- The running surface of a small free roller. Ten of them round a robot's wheel touch the floor in turn.
- Datum: the roller's own axis and its middle.
- It sits for life on a brass core 5 mm across and 19.6 mm long. The middle 10 mm of the core is waisted to 4.2 mm. The core's ends take the side thrust and must stay bare.
- The wheel's axle is 23.5 mm away, at right angles to the roller's. The rollers together must trace a 30 mm radius.
- They stand in two rows of five, so each should cover close to 36° of the wheel.
- The pocket is 20 mm wide. Its floor is 16.4 mm from the axle at the middle and about 18 mm at the ends.
- Up to 37 N on one roller, on smooth, dry indoor floors, where it must grip.
- 9,000 a year.

Grip on a smooth floor calls for rubber, and 9,000 a year justify a mould with many cavities. I mould natural rubber straight onto the brass core. It bonds there, and it fills the waist, so it cannot creep off sideways.

The middle is 13 mm across, because 30 − 23.5 = 6.5 mm. From there the tread follows a 30 mm radius down to about 10.5 mm, where the rounded ends begin. A straight cylinder would lift the wheel at each roller's ends.

The tyre is 18 mm long. Its tread covers about 33° of the 36° wanted, and 0.8 mm of core stays bare at each end for the thrust. The end edges have a 0.5 mm radius.

The rubber is 4.4 mm thick at the middle and still over 2 mm at the ends. The widest point is in the middle, so the mould parts there and nothing is undercut.

The part in CadQuery (millimetres):

```python
"""Roller tyre."""

import math
import cadquery as cq

WHEEL_R = 30
ROLLER_D, ROLLER_L, ROLLER_EDGE = 13, 18, 0.5
ROLLER_AT = WHEEL_R - ROLLER_D / 2
CORE_D, CORE_L, WAIST_D, WAIST_L = 5, 19.6, 4.2, 10  # greased on its pin; its ends take the thrust, with 0.4 of play


def crown(along):
    """A roller's radius so far from its middle: its crown lies on the wheel's circle."""
    return math.sqrt(WHEEL_R**2 - along**2) - ROLLER_AT


def roller_core():
    core = cq.Workplane("XY").circle(CORE_D / 2).extrude(CORE_L / 2, both=True)
    waist = (
        cq.Workplane("XY")
        .circle(CORE_D / 2 + 0.5)
        .circle(WAIST_D / 2)
        .extrude(WAIST_L / 2, both=True)
    )
    return core.cut(waist)  # the waist keys the rubber


def roller_barrel():
    # centre of the edge rounding, and the height where it meets the tread
    round_z = ROLLER_L / 2 - ROLLER_EDGE
    round_x = math.sqrt((WHEEL_R - ROLLER_EDGE) ** 2 - round_z**2) - ROLLER_AT
    tread_z = round_z * WHEEL_R / (WHEEL_R - ROLLER_EDGE)
    return (
        cq.Workplane("XZ")
        .moveTo(0, -ROLLER_L / 2)
        .lineTo(round_x, -ROLLER_L / 2)
        .tangentArcPoint((crown(tread_z), -tread_z), relative=False)
        .threePointArc((crown(0), 0), (crown(tread_z), tread_z))
        .tangentArcPoint((round_x, ROLLER_L / 2), relative=False)
        .lineTo(0, ROLLER_L / 2)
        .close()
        .revolve(360, (0, 0, 0), (0, 1, 0))
    )


result = roller_barrel().cut(roller_core())
```
